Design the output conductor of a hollow-shaft potentiometer. Spring fingers circle the shaft and deliver the signal; this part takes it to the circuit board. Dimensions are in mm from the shaft axis and the board's top, front towards −x.

- The fingers run at radius 2.8 to 3.3 on a carbon ring, radius 2.6 to 3.5, printed on the base's top at z 0.95. The part must touch that ring from below all the way round.
- A second carbon track starts at radius 3.7 on the same face and must stay insulated from it.
- The plastic base encloses the part and has a 4.8 bore. Its sides reach y ±5.45 near x 0.
- Solder lands lie on y 0: one centred at x −8, 2 long; one at x 6.7, 2.8 long; both 1.1 wide.
- The cover's notches there are 1.5 wide, 1.05 high in front and 0.8 behind.
- Current stays below 1 mA. Yearly need: 100,000.

The ring has to be level with the base's top while the legs pass under the second track. One piece of 0.2 mm brass C260 does both: a flat disc with its underside at 0.5 mm, and a ring embossed 0.25 mm up to the top face. It is stamped, and plated with gold on nickel.

The bare ring runs from radius 2.65 to 3.45 mm, so the carbon laps 0.05 mm past it at each edge. Its hole leaves 0.25 mm of plastic round the bore. The buried rim goes out to 3.9 mm and anchors the ring.

A front and a rear leg hold the disc from both ends while the plastic is moulded, and both are soldered. Two 0.6 mm ties do the same at the sides. They are cropped at y ±5.5 mm, so their ends stay bare and carry the output voltage.

The part in OpenSCAD (millimetres):

```openscad
// Collector.

$fn = 96;

WIDTH = 11;
HEIGHT = 2.2;
BASE_T = 0.95;
LEG_W = 0.8;
ROOT_W = 1.2;
LEG_T = 0.2;
TIE_W = 0.6;
FRAME_Z = 0.5;
FRONT_TIP = -8.2;
REAR_TIP = 6.7;
FRONT_KNEE = -6.65;
LEG_ANGLE = 60;
LEG_R = 0.2;
LEG_RUN = FRAME_Z / tan(LEG_ANGLE);
REAR_KNEE = 5.5;
HEAD_X = -5.1;
HEAD_L = 1.3;
// collector and its buried rim
RING_IN = 2.65;
RING_OUT = 3.45;
RIM_R = 3.9;
EMBOSS_H = BASE_T - FRAME_Z - LEG_T;
EPS = 0.01;

d = 2 * RING_OUT;
hole = 2 * RING_IN;

function reverse(points) = [for (i = [len(points) - 1 : -1 : 0]) points[i]];

// Corners of an outline that is symmetric about the x axis.
function both_sides(half) = concat([for (p = half) [p[0], -p[1]]], reverse(half));

// Points of an arc about c, from angle a0 to angle a1.
function arc(c, r, a0, a1) =
    let (n = ceil($fn * abs(a1 - a0) / 360))
    [for (i = [0 : n]) let (a = a0 + (a1 - a0) * i / n) c + r * [cos(a), sin(a)]];

// Plan of a front leg: narrow at the foot, wide from the knee back to root_x.
module front_leg(root_x) {
    polygon(both_sides([
        [FRONT_TIP, LEG_W / 2], [FRONT_KNEE - LEG_RUN, LEG_W / 2],
        [FRONT_KNEE, ROOT_W / 2], [root_x, ROOT_W / 2]
    ]));
}

// A disc with a front and a rear leg, and two ties that end just outside the base's sides.
module collector_plan() {
    linear_extrude(height = 2 * HEIGHT, center = true) {
        front_leg(HEAD_X - HEAD_L / 2);
        translate([(FRONT_KNEE + REAR_TIP) / 2, 0])
            square([REAR_TIP - FRONT_KNEE, LEG_W], center = true);
        square([TIE_W, WIDTH], center = true);
        circle(r = RIM_R);
    }
}

// One face of the strip from tip to tip, z above the board at its feet.
function strip_side(z, foot_r, knee_r) =
    let (
        setback = (LEG_R + LEG_T / 2) * tan(LEG_ANGLE / 2),
        front_foot = FRONT_KNEE - LEG_RUN,
        rear_foot = REAR_KNEE + LEG_RUN,
        foot_z = LEG_R + LEG_T,
        knee_z = FRAME_Z - LEG_R
    )
    concat(
        [[FRONT_TIP, z]],
        arc([front_foot - setback, foot_z], foot_r, -90, LEG_ANGLE - 90),
        arc([FRONT_KNEE + setback, knee_z], knee_r, 90 + LEG_ANGLE, 90),
        arc([REAR_KNEE - setback, knee_z], knee_r, 90, 90 - LEG_ANGLE),
        arc([rear_foot + setback, foot_z], foot_r, 270 - LEG_ANGLE, 270),
        [[REAR_TIP, z]]
    );

// A terminal whose legs step down from the lead frame to the board.
module formed() {
    underside = strip_side(0, LEG_R + LEG_T, LEG_R);
    top = strip_side(LEG_T, LEG_R, LEG_R + LEG_T);
    intersection() {
        rotate([90, 0, 0])
            linear_extrude(height = 2 * WIDTH, center = true)
                polygon(concat(underside, reverse(top)));
        children();
    }
}

// Cone of the raised ring, standing on height z and sunk slightly below it.
module emboss(z) {
    translate([0, 0, z])
        rotate_extrude()
            polygon([
                [0, -EPS], [d / 2 + EMBOSS_H, -EPS], [d / 2 + EMBOSS_H, 0],
                [d / 2, EMBOSS_H], [0, EMBOSS_H]
            ]);
}

difference() {
    union() {
        formed() collector_plan();
        emboss(FRAME_Z + LEG_T);
    }
    emboss(FRAME_Z);
    cylinder(h = 2 * HEIGHT, d = hole, center = true);
}
```
